The eye of a robot's gas cylinder swings on a pin and must not wander off its free end.
- Datum: the end face of the pin, with an M12 thread 28 mm deep. The pin is 39.96 mm in diameter, and a 1 mm chamfer leaves 37.96 mm of its end face.
- The eye's cheek lies 0.5 mm behind the datum. Its bore is chamfered to 46 mm at the mouth and holds a bush of 40 x 44 mm.
- The eye turns on the pin, which stands still in the arm. This part stays with the pin.
- Side force: about 200 N.
- A cable sleeve hangs in a loose loop nearby, so no screw head or sharp edge may stand out.
- It comes off whenever the cylinder is changed.
- 300 a year, in dusty halls.

A disc wider than the eye's mouth is enough. At 50 mm in diameter it reaches past the 46 mm chamfer and so catches the cheek as well as the bush. It is screwed hard against the pin's end, and the 0.5 mm behind that face stays open, so the eye turns freely.

The loose cable sleeve sets the thickness. The M12 head is 12 mm high and sits in a counterbore 22 mm wide and 12 mm deep, flush with the outside. Under it 5 mm of steel carry the head, which gives 17 mm in all. The outer rim has a 2 mm chamfer, so that the sleeve slides off it.

An M12 x 30 screw has 25 mm of thread in the pin, and once the gas is let down, taking it out frees the cylinder's eye.

C45 bar, turned in one clamping, parted off and blackened, is ample for 200 N.

The part in OpenSCAD (millimetres):

```openscad
// Balancer cap.

$fn = 96;
eps = 0.01;

CRANK_CAP = 17;
CRANK_CAP_D = 50;
TOP_CHAMFER = 2;
BOTTOM_CHAMFER = 0.5;

CLEAR = 13.5;  // M12 screw
SEAT = [22, 12];  // counterbore (diameter, depth)

// Half of a round piece, (radius, z), to be revolved about Z.
CRANK_CAP_PROFILE = [
    [0, 0],
    [CRANK_CAP_D / 2 - BOTTOM_CHAMFER, 0],
    [CRANK_CAP_D / 2, BOTTOM_CHAMFER],
    [CRANK_CAP_D / 2, CRANK_CAP - TOP_CHAMFER],
    [CRANK_CAP_D / 2 - TOP_CHAMFER, CRANK_CAP],
    [0, CRANK_CAP]
];

module crank_cap_bolt() {
    translate([0, 0, -eps])
        cylinder(d = CLEAR, h = CRANK_CAP + 2 * eps);
    translate([0, 0, CRANK_CAP - SEAT[1]])
        cylinder(d = SEAT[0], h = SEAT[1] + eps);
}

difference() {
    rotate_extrude()
        polygon(CRANK_CAP_PROFILE);
    crank_cap_bolt();
}
```
